- This hub carries a free-running front wheel on a delivery robot and passes its braking torque.
- Datum: the tyre's middle plane, outward positive.
- Bearings: two 6004 (20 x 42 x 12), at -27 to -15 and 11 to 23, with a 26 mm spacer between their inner rings.
- Wheel: seats at 15, on a 56.1 mm centre bore and four M10 press-in studs on a 100 mm circle.
- Brake disc: 7 mm thick, at -16 to -9; its bore is 56.1 mm with two flats 50.1 apart. The brake's 150 mm housing ends at -1.
- Loads: 1,000 N radial, 500 N sideways at 175 mm radius, 40 N m of braking.
- Road spray and salt.
- 200 a year.

Bearing seats, pilot and wheel face must run true to each other, so the hub is turned from C45, in two chuckings, and zinc plated.

The seats are 12 mm deep, with shoulders 26 mm apart to match the spacer. The side force makes 88 N m; over 38 mm between bearing centres, and with the radial load, the worse bearing sees about 2.9 kN, against some 5 kN static capacity.

The wheel sits on a flange 124 mm across and 10 thick, from 5 to 15. Stud heads 4 mm high end at 1 and clear the brake by 2 mm. Four 24 mm holes between the studs save weight.

The brake disc slides from the inner end onto two flats milled on the 56 mm barrel, 50 apart and 19 long. They leave 4 mm of wall over the bearing seat. At 40 N m their edges see about 54 MPa.

CAD program (CadQuery, mm):

```python
"""Front hub."""

import cadquery as cq

STUD_CIRCLE, HUB_BACK, HUB_FACE, HUB_IN, HUB_OUT, HUB_PILOT, HUB_D = 100, 5, 15, -27, 23, 56, 124  # 4 x 100 wheel pattern
STUD_HOLE = 11
HUB_FLATS = 50
HUB_FLAT_L = 19
HUB_HOLE_D = 24
HUB_HOLE_CIRCLE = 88
BEARING_FIT = 0.01
SIDES = (-1, 1)

HUB_FLANGE = [(HUB_D / 2 - 1, HUB_BACK), (HUB_D / 2, HUB_BACK + 1), (HUB_D / 2, HUB_FACE - 1), (HUB_D / 2 - 1, HUB_FACE), (HUB_PILOT / 2, HUB_FACE), (HUB_PILOT / 2, HUB_OUT - 1), (HUB_PILOT / 2 - 1, HUB_OUT)]
HUB_SEAT = (42 - BEARING_FIT) / 2
FRONT_HUB = [(HUB_SEAT, HUB_IN + 0.5), (21.5, HUB_IN), (27, HUB_IN), (28, HUB_IN + 1), (28, HUB_BACK), *HUB_FLANGE,
             (21.5, HUB_OUT), (HUB_SEAT, HUB_OUT - 0.5), (HUB_SEAT, HUB_OUT - 12), (18.5, HUB_OUT - 12), (18.5, HUB_IN + 12), (HUB_SEAT, HUB_IN + 12)]

hub = cq.Workplane("XZ").polyline(FRONT_HUB).close().revolve(360, (0, 0), (0, 1))

# For the studs, and between them to save weight.
hub = (
    hub.copyWorkplane(cq.Workplane("XY", origin=(0, 0, HUB_BACK)))
    .polarArray(STUD_CIRCLE / 2, 45, 360, 4)
    .circle(STUD_HOLE / 2)
    .cutBlind(HUB_FACE - HUB_BACK)
    .copyWorkplane(cq.Workplane("XY", origin=(0, 0, HUB_BACK)))
    .polarArray(HUB_HOLE_CIRCLE / 2, 0, 360, 4)
    .circle(HUB_HOLE_D / 2)
    .cutBlind(HUB_FACE - HUB_BACK)
)

# flats drive the brake disc
hub = (
    hub.copyWorkplane(cq.Workplane("XY", origin=(0, 0, HUB_IN)))
    .pushPoints([(0, s * (HUB_FLATS / 2 + HUB_PILOT) / 2) for s in SIDES])
    .rect(2 * HUB_PILOT, HUB_PILOT - HUB_FLATS / 2)
    .cutBlind(HUB_FLAT_L)
)

result = hub
```
